When a laboratory robot is set up, the user lowers its needle guide into a fixed target, and the robot stores that place. Design the target. There are two in each robot, 1,600 a year.

The guide ends in a flat round magnet of 14 mm diameter and 5 mm height. Above it is a wider plate, which reaches 26.5 mm to the rear of the guide's axis. The target is glued on a flat face, in a hole of 6.05 mm at one station and 6.1 mm at the other; use no more than 5 mm of depth.

At one station a parked tool stands on the same face. It is 8 mm high and begins 19 mm behind the hole's axis, so the guide's plate comes to lie over it and mustn't touch. The robot sets a tool down 7 mm further forward, slides it back into its seat, and takes it out the same way; the target mustn't be in its way. The guide is set down gently, by hand control.

The target has to centre a 14 mm disc and hold it high enough. I turn it from 6061 in one chucking, so the cup and the peg that locates it share an axis. Aluminium doesn't hold the magnet either, so the guide lifts off freely.

The cup is 14.4 mm across, 0.2 mm of play all round, and 2.5 mm deep. That is enough to feel, while the rim stays 2.5 mm under the guide's plate.

The cup's floor is 5 mm above the mounting face. With the 5 mm magnet on it, the plate's underside is at 10 mm and passes the 8 mm high tool with 2 mm to spare. A floor below 3 mm would let them touch.

The outside is 22 mm, which gives a broad face for the glue. The ring ends 8 mm short of the parked tool, but only 1 mm short of one that is being set down or lifted out, whose front is 12 mm from the axis. So the ring mustn't grow. The peg is 6 mm across and 4 mm long, with a chamfered end, and slips into either hole.

The part in CadQuery (millimetres):

```python
"""Teach ring."""

import cadquery as cq


def make_teach_ring():
    """The needle guide is set into its cup to teach the station's place; the floor is so high that the guide's plate clears a parked tool."""
    profile = [(0, -4), (2.6, -4), (3, -3.6), (3, 0), (11, 0), (11, 7), (10.5, 7.5), (7.2, 7.5), (7.2, 5), (0, 5)]
    return cq.Workplane("XZ").polyline(profile).close().revolve(360, (0, 0, 0), (0, 1, 0))


result = make_teach_ring()
```
